In a rotary evaporator's lift, a carriage climbs a screw whose nut rests on a fixed crosspiece at the top of two guide rods. Design the crosspiece. Positions are from the midpoint between the rods.

- Rods: 20 mm across, 42 mm to each side, tapped M8 in their ends.
- Nut: sits on top, 18 mm in front. Its spigot, 17 mm across and 9 mm long, must lift out and drop back freely.
- The carriage's top stops against the underside, so nothing may stick out there.
- Two shoulder screws guide the nut: M5 threads 9.5 mm long, 9.2 mm to each side, 8.8 mm in front.
- A limit switch's 3 mm plunger comes up from below, 8 mm left and 40 mm in front, and must meet this part.
- An earth lead with an M4 ring ends here and earths the rods.
- Load at the nut: 150 N in use; 570 N up or down at the motor's rated 0.5 N m.
- Room: a 138 mm bore, centred 20 mm in front.
- Quantity: 1,000 a year.

Everything here meets one flat part from above or below, so a laser-cut plate with tapped holes does the job without bends or welds.

The thickness is 10 mm. The nut's 9 mm spigot and the 9.5 mm threads then end inside the plate, and the carriage meets a clear face.

At 570 N in the middle of an 84 mm span, the bending moment is 570 x 84 / 4 = 12 N m. Only the metal behind the nut's hole runs from rod to rod, and it is 25.3 mm wide there, which gives 12,000 / (25.3 x 10² / 6) = 28 MPa. The nut sits 18 mm in front of the rods, so it also twists the plate with 570 x 18 = 10.3 N m, half toward each rod. In the 32 mm wide bar that is 5,130 / (0.27 x 32 x 10²) = 6 MPa of shear. Mild steel carries both easily.

The nut's hole is 17.4 mm, 0.2 mm clear all round, so the spigot does not jam when it drops back. The rod holes are 9 mm for M8 screws. A 28 mm wide tab runs 45 mm forward of the rods, so that the switch's plunger meets metal.

The plate is zinc plated, not painted: the earth lead, on its own M4 thread, has to connect to the rods through it.

CAD program (CadQuery, mm):

```python
"""Bridge. The origin is on the underside, 20 mm in front of the midpoint between the rods; y points to the rear."""

import cadquery as cq

RAIL_Y = 20
RODS = [(-42, RAIL_Y), (42, RAIL_Y)]
BRIDGE_T = 10
LEAD_Y = 2
NUT_D = 17
NUT_POSTS = [(-9.2, 9.2), (9.2, 9.2)]
BRIDGE_BOND = (22, RAIL_Y + 6)

rail_bar = (
    cq.Workplane("XY")
    .center(0, RAIL_Y)
    .rect(108, 32)
    .extrude(BRIDGE_T)
    .edges("|Z")
    .fillet(12)
)
nut_tab = (
    cq.Workplane("XY")
    .center(0, LEAD_Y)
    .rect(28, 54)
    .extrude(BRIDGE_T)
    .edges("|Z")
    .fillet(3)
)

bridge = (
    rail_bar.union(nut_tab)
    .faces(">Z")
    .workplane(origin=(0, 0, 0))
    .pushPoints([(0, LEAD_Y)])
    .hole(NUT_D + 0.4)
    .pushPoints(RODS)
    .hole(9)
    .pushPoints([(x, LEAD_Y + y) for x, y in NUT_POSTS])
    .hole(5)
    .pushPoints([BRIDGE_BOND])
    .hole(4)
)

result = bridge
```
